A drone's open outrunner motor needs the lid that joins its spinning magnet ring to shaft and propeller. Heights are from the top of the upper bearing's inner ring, 15.8 mm across, which the lid rests on.

- Shaft: 12 mm, with a 17 mm head whose underside is at 9 mm.
- Steel magnet ring: bore 87.4 mm, outside 91 mm, top at 4 mm; magnets inside it up to 1 mm.
- Propeller seat: flat, at 9 mm, held by four M3 screws at ±10 and ±16 mm.
- Standing parts below: windings up to 3.5 mm, between radii 27.5 and 40 mm; the bearing carrier up to 1.5 mm, between radii 10.5 and 22.5 mm.
- Torque up to 6.5 N m; lift 147 N, from propeller to shaft head; 4,000 rpm.
- The windings need cooling air, which can enter below the magnet ring.
- Rain and spray; 6,000 a year.

The lid can move the cooling air itself. Twelve vanes under its roof fling air outwards, and twelve ports in the rim, about 15 mm wide and 2.5 mm high above the steel ring, let it out. Milling these 6,000 times a year would be slow, so the cap is die-cast in A380. Bore, spigot, rim and top are then turned to run true.

The 2.5 mm roof thickens to 6 mm in a 46 mm boss, which gives the four M3 screws their thread and spreads the lift to the shaft's head. The hub goes down to the bearing and gives the pressed shaft 9 mm of bore.

An 87.34 mm spigot, 2.5 mm deep, is bonded in the steel ring. Its chamfer leaves 2.1 mm of that to bond, and the ports leave about 86 mm of its girth, or 181 mm², so 6.5 N m shears the bond at only 0.8 MPa.

The vanes hang 1.8 mm deep and pass the windings by 1.2 mm.

The part in build123d (millimetres):

```python
"""Bell cap. A radial fan: its vanes draw air in under the yoke and up between the coils, and throw it out of the ports in its rim.
The top of the upper bearing's inner ring, from which the brief counts heights, lies at z = 30 here."""

from math import cos, radians, sin, tan
from build123d import *

POD_D = 91
STATOR_D = 83
BEARING_BORE = 12
BEARING_W = 6
BEARING_ZS = (7.3, 24)
YOKE_TOP = 34
YOKE_BORE = 87.4
BELL_TOP = 39
BELL_WEB = 2.5
BELL_SPIGOT = 31.5
BELL_BOSS_D, BELL_BOSS_Z, BELL_HUB_D = 46, 33, 15.5
FAN_VANES, FAN_VANE, FAN_PORT_W = 12, (16, 2.4, 1.8), 15
SEAT_SCREWS = [(x, y) for x in (-10, 10) for y in (-16, 16)]


def polar(r, angle):
    return r * cos(radians(angle)), r * sin(radians(angle))


def slope(height, angle):
    return height * tan(radians(angle))


def outline(points, plane=Plane.XY):
    with BuildSketch(plane) as sketch:
        Polygon(*points, align=None)
    return sketch.sketch


def turned(points, mode=Mode.ADD, at=(0, 0)):
    """Revolves (radius, z) points about an upright axis."""
    revolve(outline(points, Plane.XZ).moved(Pos(*at)), Axis((*at, 0), (0, 0, 1)), mode=mode)


def drilled(d, places, along, depth):
    add([Solid.make_cylinder(d / 2, depth, Plane(at, z_dir=along)) for at in places], mode=Mode.SUBTRACT)


def holes(d, places, z0, z1):
    drilled(d, [(x, y, z0) for x, y in places], (0, 0, z1 - z0), abs(z1 - z0))


def block(size, at, z0, z1, draft=0, corner=0, turn=0):
    """A block of that size at z0, which narrows toward z1 by the draft."""
    less = slope(abs(z1 - z0), draft)
    with BuildPart() as part:
        for z, off in ((z0, 0), (z1, less)):
            with BuildSketch(Plane((*at, z)).rotated((0, 0, turn))):
                if corner:
                    RectangleRounded(size[0] - 2 * off, size[1] - 2 * off, corner - off)
                else:
                    Rectangle(size[0] - 2 * off, size[1] - 2 * off)
        loft(ruled=True)
    return part.part


BEARING_TOP = BEARING_ZS[1] + BEARING_W
SPIGOT_R, BELL_BORE = YOKE_BORE / 2 - 0.03, BEARING_BORE - 0.02  # the yoke is bonded, the shaft pressed
BELL_RIM = [(POD_D / 2 - 1.5, BELL_TOP), (POD_D / 2, BELL_TOP - 1.5), (POD_D / 2, YOKE_TOP + 0.5), (POD_D / 2 - 0.5, YOKE_TOP), (SPIGOT_R, YOKE_TOP), (SPIGOT_R, BELL_SPIGOT + 0.4), (SPIGOT_R - 0.4, BELL_SPIGOT)]
BELL_UNDER = [(STATOR_D / 2 + 0.3, BELL_SPIGOT), (STATOR_D / 2 + 0.05, BELL_TOP - BELL_WEB - 1), (STATOR_D / 2 - 1, BELL_TOP - BELL_WEB), (BELL_BOSS_D / 2 + 8, BELL_TOP - BELL_WEB), (BELL_BOSS_D / 2, BELL_BOSS_Z), (BELL_HUB_D / 2 + 1, BELL_BOSS_Z), (BELL_HUB_D / 2 + 0.15, BELL_BOSS_Z - 0.8), (BELL_HUB_D / 2, BEARING_TOP)]
BELL_STOCK, BELL_ROOF = 0.5, BELL_TOP - BELL_WEB
machined = True

s = BELL_STOCK
with BuildPart() as part:
    if machined:
        turned([(BELL_BORE / 2, BELL_TOP - 0.5), (BELL_BORE / 2 + 0.5, BELL_TOP), *BELL_RIM, *BELL_UNDER, (BELL_BORE / 2, BEARING_TOP)])
        holes(3, SEAT_SCREWS, BELL_TOP, BELL_BOSS_Z)
    else:
        turned([(BELL_BORE / 2 - s - 0.5, BELL_TOP + s), (POD_D / 2 + s - 0.1, BELL_TOP + s), (POD_D / 2 + s, BELL_ROOF), (POD_D / 2 + s - 0.1, YOKE_TOP - s), (SPIGOT_R + s, YOKE_TOP - s), (SPIGOT_R + s - 0.1, BELL_SPIGOT),
                *BELL_UNDER, (BELL_HUB_D / 2 - 0.03, BEARING_TOP - s), (BELL_BORE / 2 - s, BEARING_TOP - s)])
    for k in range(FAN_VANES):
        vane, port = 360 / FAN_VANES * k, 360 / FAN_VANES * (k + 0.5)
        add(block((14, FAN_PORT_W + 1), polar(POD_D / 2 - 3, port), BELL_SPIGOT - 1, BELL_ROOF, 5, turn=port), mode=Mode.SUBTRACT)
        add(block(FAN_VANE[:2], polar(STATOR_D / 2 - 7, vane), BELL_ROOF, BELL_ROOF - FAN_VANE[2], 5, turn=vane))

result = part.part
```
